At each front corner of an engine hood a post carries the side door and ties down the lid. It stands on the hood floor. Measure heights from that floor and lengths forward from the door's front edge. Two hinge leaves, 100 mm high, lie on the post's outer face from 10 to 48 mm forward, centred 175 and 785 mm up. The door weighs about 21 kg, is 865 mm wide and swings to 100°. A strap of the lid lies on the same face and is held by an M10 screw 70 mm forward and 987 mm up. Armour begins 157 mm forward, a battery stands 104 mm inward of the outer face, and the lid passes 1,005 mm above the floor at the front outer corner. Dust, wash water and vibration are constant. We need 40 a year.

Hinges and strap share one flat outer face, so I take a rectangular hollow section, 160 × 80 × 10 mm in S355, with its wide side outward. Its corners are drawn at 20 mm, but cold-formed tube with this wall comes with 20 to 30 mm, which leaves 100 to 120 mm of flat. The screw falls on it. The hinge leaves begin 10 mm forward and the flat at worst 20 mm, so up to 10 mm of each leaf, beside the knuckle, may stand off the curve by as much as 1.7 mm; the leaves are welded along their front edge and their ends, on the flat. A folded channel would need a closing plate to be as stiff in twist.

The door's moment is small, 21 × 9.81 × 0.43 = 89 N m. What uses the 10 mm wall is the M10 thread: it is tapped straight into the wall and has more than six turns, so no nut has to be held inside the tube.

The post is sawn to 1,003 mm. That leaves 16 mm of metal above the screw's axis and passes under the lid by 2 mm. After sawing, one hole is drilled and tapped for the screw, and a drain is cut at the foot.

The post's top is open and its foot is welded to the floor. Without a drain it could hold 8 litres of wash water, which would rust it from inside. So I cut a notch 20 mm wide and 15 mm high in the lower edge of the inward wall, at its middle. The weld round the foot stops at each side of the notch, so that the water runs out at the level of the floor.

The part in CadQuery (millimetres):

```python
"""Corner post. z is up from the hood floor and x outward; the origin is the middle of the tube, 70 mm forward of the door's front edge.
The constants count z from the ground and y rearward from the hood's face."""

import cadquery as cq

BUMPER_Z = 595
BUMPER_H = 160
FLOOR_Z, FLOOR_T = BUMPER_Z + BUMPER_H, 20
SILL = FLOOR_Z + FLOOR_T
POST_Y = (405, 565)
BAND_SCREW = (sum(POST_Y) / 2, 1762)
DRAIN = (20, 15)  # width and height of the notch at the foot


def box_section(w, h, wall, length):
    """EN 10219 hollow section."""
    outer = cq.Workplane("XY").rect(w, h).extrude(length).edges("|Z").fillet(2 * wall)
    inner = cq.Workplane("XY").rect(w - 2 * wall, h - 2 * wall).extrude(length).edges("|Z").fillet(wall)
    return outer.cut(inner)


post = box_section(80, POST_Y[1] - POST_Y[0], 10, BAND_SCREW[1] + 16 - SILL)

screw_hole = cq.Workplane("YZ", origin=(40, 0, BAND_SCREW[1] - SILL)).circle(5).extrude(-10)

# drain, through the inward wall; the lower half of the box cuts nothing
drain = cq.Workplane("XY", origin=(-40, 0, 0)).box(30, DRAIN[0], 2 * DRAIN[1])

result = post.cut(screw_hole).cut(drain)
```
